In a micro servo's gear train, one free-running member passes torque from a small pinion to the output wheel. It turns on a fixed steel pin of 0.79 mm. Heights in mm from the top of the gear that it rests on.

- Driven by: 10 teeth, module 0.15, 22.5 degrees, shift +0.35, axis 3.15 away, full teeth up to 1.23; ratio 3.2
- Drives: 34 teeth, module 0.2, 25 degrees, shift -0.35, axis 4.4 away, from 1.43 to 3.43; ratio 3.4
- The output's hub, R1.6, stands below that wheel
- Ceiling at 3.41; the gear must never bind between it and the gear below
- Torque 0.033 N m, reversing; greased
- Low free play, since this mesh is felt at the horn
- 3,000 a year

The ratios give a 32-tooth wheel and a 10-tooth pinion. They stand directly against each other, so a hob would have no room to run out. Moulding 420 stainless powder forms both with the bore in one piece, and the steel is hardened afterwards.

The pinion carries 33 N at its 1.0 mm pitch radius, the wheel only 14 N at 2.4 mm. So the wheel is 1.2 mm thick and the pinion takes the remaining 2.15 mm. The wheel's tips reach 2.5 mm and pass the output's hub with 0.3 mm to spare.

At 3.35 mm long, the gear has 0.03 mm of float at each end. The pinion's teeth end in a cone, so only the hub can rub on the ceiling.

The bore is 0.805 mm, which gives 0.015 mm of play on the pin and leaves 0.42 mm of steel under the pinion's roots. The wheel's teeth are thinned by just 0.02 mm to keep backlash low.

The model, in FreeCAD:

```python
"""Fourth gear."""

import FreeCAD as App
import Part
from FreeCAD import Vector
from math import acos, asin, cos, degrees, pi, radians, sin, tan

EDGE_BREAK = 0.1


class Teeth:
    def __init__(self, module, count, shift, addendum, angle, thinning):
        self.module = module
        self.count = count
        self.shift = shift
        self.addendum = addendum
        self.angle = angle
        self.thinning = thinning


FINE_MODULE, LAST_MODULE, SHIFT, PINION_ADDENDUM, ROOT_FILLET = 0.15, 0.2, 0.35, 0.9, 0.3
FOURTH_WHEEL = Teeth(FINE_MODULE, 32, -SHIFT, 1.05, 22.5, 0.02)
LAST_PINION = Teeth(LAST_MODULE, 10, SHIFT, PINION_ADDENDUM, 25, 0)


def pitch_r(teeth):
    return teeth.module * teeth.count / 2


def tip_r(teeth):
    return pitch_r(teeth) + teeth.module * (teeth.addendum + teeth.shift)


def root_r(teeth):
    return pitch_r(teeth) - teeth.module * (1.25 - teeth.shift)


def polar(radius, angle, centre=Vector(0, 0, 0)):
    return centre + Vector(radius * cos(radians(angle)), radius * sin(radians(angle)), 0)


PIN_SEAT_D = 0.8
PIN_PLAY = 0.01
GEAR_PLAY = 0.015
END_FLOAT = 0.03
PIN_D = PIN_SEAT_D - PIN_PLAY
GEAR_BORE = PIN_D + GEAR_PLAY
FOURTH_FACE = 1.2
TOOTH_END = 0.15
FOURTH_GEAR_L = 3.35


def tooth_outline(teeth):
    """Involute teeth, two arcs to a flank, with rounded roots; the first one lies on +x."""
    angle, root, top = radians(teeth.angle), root_r(teeth), tip_r(teeth)
    base = pitch_r(teeth) * cos(angle)
    fillet = ROOT_FILLET * teeth.module
    fillet_angle = degrees(asin(fillet / (root + fillet)))
    pitch_angle = 360 / teeth.count

    def half_angle(radius):
        pressure = acos(min(base / radius, 1))
        half = (pi / 2 + 2 * teeth.shift * tan(angle) - teeth.thinning / teeth.module) / teeth.count + tan(angle) - angle - tan(pressure) + pressure
        return degrees(half)

    foot = half_angle(base)
    root_end = foot + fillet_angle

    def flank(middle, side):
        """The edges of one flank from the root to the tip: fillet, radial line, two arcs."""
        radii = [base + (top - base) * (k / 4) ** 1.5 for k in range(5)]
        points = [polar(r, middle + side * half_angle(r)) for r in radii]
        centre = polar(root + fillet, middle + side * root_end)
        fillet_start = polar(root, middle + side * root_end)
        fillet_middle = polar(fillet, middle + side * (foot + fillet_angle / 2 + 225), centre)
        fillet_end = polar((root + fillet) * cos(radians(fillet_angle)), middle + side * foot)
        return [
            Part.Arc(fillet_start, fillet_middle, fillet_end).toShape(),
            Part.LineSegment(fillet_end, points[0]).toShape(),
            Part.Arc(*points[:3]).toShape(),
            Part.Arc(*points[2:]).toShape(),
        ]

    edges = []
    for i in range(teeth.count):
        middle = i * pitch_angle
        tip = half_angle(top)
        edges += flank(middle, -1)
        edges.append(Part.Arc(polar(top, middle - tip), polar(top, middle), polar(top, middle + tip)).toShape())
        edges += reversed(flank(middle, 1))
        edges.append(Part.Arc(
            polar(root, middle + root_end),
            polar(root, middle + pitch_angle / 2),
            polar(root, middle + pitch_angle - root_end),
        ).toShape())
    return Part.Face(Part.Wire(edges))


wheel = FOURTH_WHEEL
face = FOURTH_FACE
pinion = LAST_PINION
length = FOURTH_GEAR_L

hub = root_r(pinion) - END_FLOAT
gear = tooth_outline(pinion).translated(Vector(0, 0, face)).extrude(Vector(0, 0, length - face))
bevel = Part.Face(Part.makePolygon([
    Vector(hub, 0, length),
    Vector(2 * tip_r(pinion) - hub, 0, length - 2 * TOOTH_END),
    Vector(2 * tip_r(pinion) - hub, 0, length),
    Vector(hub, 0, length),
]))
gear = gear.cut(bevel.revolve(Vector(0, 0, 0), Vector(0, 0, 1), 360))
gear = gear.fuse(tooth_outline(wheel).extrude(Vector(0, 0, face)))
gear = gear.cut(Part.makeCylinder(GEAR_BORE / 2, length))
gear = gear.cut(Part.makeCone(GEAR_BORE / 2 + EDGE_BREAK, GEAR_BORE / 2, EDGE_BREAK))

result = gear
Part.show(result)
```
